- Two formed ABS shells, 1.4 thick, meet edge to edge down the end of a drone's pod. This piece backs that seam from inside and keeps it flush.
- Datum: seam at x = 0, pod's middle at y = 0, z upward.
- Shells: at the seam their inner face is at y -225.3. From there it falls away toward the middle by 3° on each side. Near z 60 the pod narrows to about 13 each side of the seam, with rounded corners.
- Above: a frame that backs the seam itself starts at z 280.
- Payload room begins at y -209.
- Load: handling and air pressure on thin shells; no payload.
- Outdoors, sun to 40 °C air.
- 20 a year.

The shells need a lap on both sides of the seam and something straight to lie against. A strip 24 wide gives each shell 12 of bond. From z 60 to 279 that is 219 × 12 = 2,600 mm² a side, ample for handling loads.

A flat strip would touch only at its edges, because the shells fall away by 3° each way. The back is therefore shaped to the pod's inner surface, less a 0.15 bond line, and is clipped where the pod narrows. Sintered PA12 gives that shape directly for 20 pieces a year.

The strip is only about 2 thick at the seam, so alone it would bend with the shells. A web 2 thick runs down its middle and stands to y -213, about 12 deep in all. It stays clear of the payload.

The model, in CadQuery:

```python
"""Seam strip. Backs the shells' seam below the frame's spine. Its web keeps it straight."""

import math
import cadquery as cq

PYLON_Y = 255
WALL = 2
BOND = 0.15  # bond line
FITTING_HALF = 28
POD_NOSE, POD_CHORD, POD_THICK, POD_EDGE = 624, 603, 176, 2
POD_SEAM, POD_WALL = 547, 1.4
POD_BOSS_PROUD = 0.3
POD_HALF = PYLON_Y - FITTING_HALF
POD_SHOULDER, POD_CORNER = 68, 42
POD_DRAFT = 3  # of the end faces
SPINE_DEEP = 14
TRAY_Z = 300
SEAM_STRIP_W, SEAM_STRIP_Z = 24, 60


def foil_point(u, inset=0):
    """Half thickness and height where the square root of the chord's share is u, inset square to the surface."""
    def surface(v):
        half = 5 * POD_THICK * (0.2969 * v - 0.126 * v**2 - 0.3516 * v**4 + 0.2843 * v**6 - 0.1036 * v**8)
        return cq.Vector(half + POD_EDGE / 2 * v**4, POD_NOSE - POD_CHORD * v**2)

    way = (surface(u + 1e-6) - surface(u - 1e-6)).normalized()
    return surface(u) + cq.Vector(way.y, -way.x) * inset


def foil_u(z, inset=0):
    """The first u at which the surface has come down to a height."""
    low, high = 0.0, 1.0
    for _ in range(40):
        u = (low + high) / 2
        low, high = (low, u) if foil_point(u, inset).y <= z else (u, high)
    return high


def foil_half(z, inset=0):
    return foil_point(foil_u(z, inset), inset).x


def pod_section(u, inset):
    """Height, half thickness, half length and corner radius of the pod."""
    outside, point = foil_point(u), foil_point(u, inset)
    rise = max(outside.y - POD_SEAM, 0) / (POD_NOSE - POD_SEAM)
    half_length = POD_HALF - POD_BOSS_PROUD - POD_SHOULDER * (1 - math.sqrt(1 - rise**2)) - inset * (1 - rise**2)
    corner = max(POD_CORNER * min(outside.x / foil_half(POD_SEAM), 1) ** (1 if rise else 2), 4) - inset * (1 - rise)
    return point.y, point.x, half_length, corner


def pod_outline(u, inset, back):
    """A level section: the half on +x that reaches back past the middle."""
    z, half, long, corner = pod_section(u, inset)
    slope = math.tan(math.radians(POD_DRAFT))
    corners = [
        (-back, -long - slope * back, z),
        (half, slope * half - long, z),
        (half, long - slope * half, z),
        (-back, long + slope * back, z),
    ]
    face = cq.Face.makeFromWires(cq.Wire.makePolygon([cq.Vector(*p) for p in corners], close=True))
    return face.fillet2D(corner, [v for v in face.Vertices() if abs(v.X - half) < 1e-6]).outerWire()


def pod_side_body(inset=0, back=12):
    """Half the pod below POD_SEAM, its level joint with the nose."""
    first = foil_u(POD_SEAM, inset)
    rows = [pod_outline(first + (1 - first) * k / 16, inset, back) for k in range(17)]
    return cq.Solid.makeLoft(rows)


# half of the strip and its web, trimmed to the pod's room, then mirrored
result = (
    cq.Workplane("XY", origin=(0, -POD_HALF, SEAM_STRIP_Z))
    .polyline([
        (0, 0),
        (SEAM_STRIP_W / 2, 0),
        (SEAM_STRIP_W / 2, POD_WALL + 2.5),
        (WALL / 2, POD_WALL + 2.5),
        (WALL / 2, SPINE_DEEP),
        (0, SPINE_DEEP),
    ])
    .close()
    .extrude(TRAY_Z - 21 - SEAM_STRIP_Z)
    .intersect(cq.Workplane(obj=pod_side_body(POD_WALL + BOND)))
    .mirror("YZ", union=True)
)
```
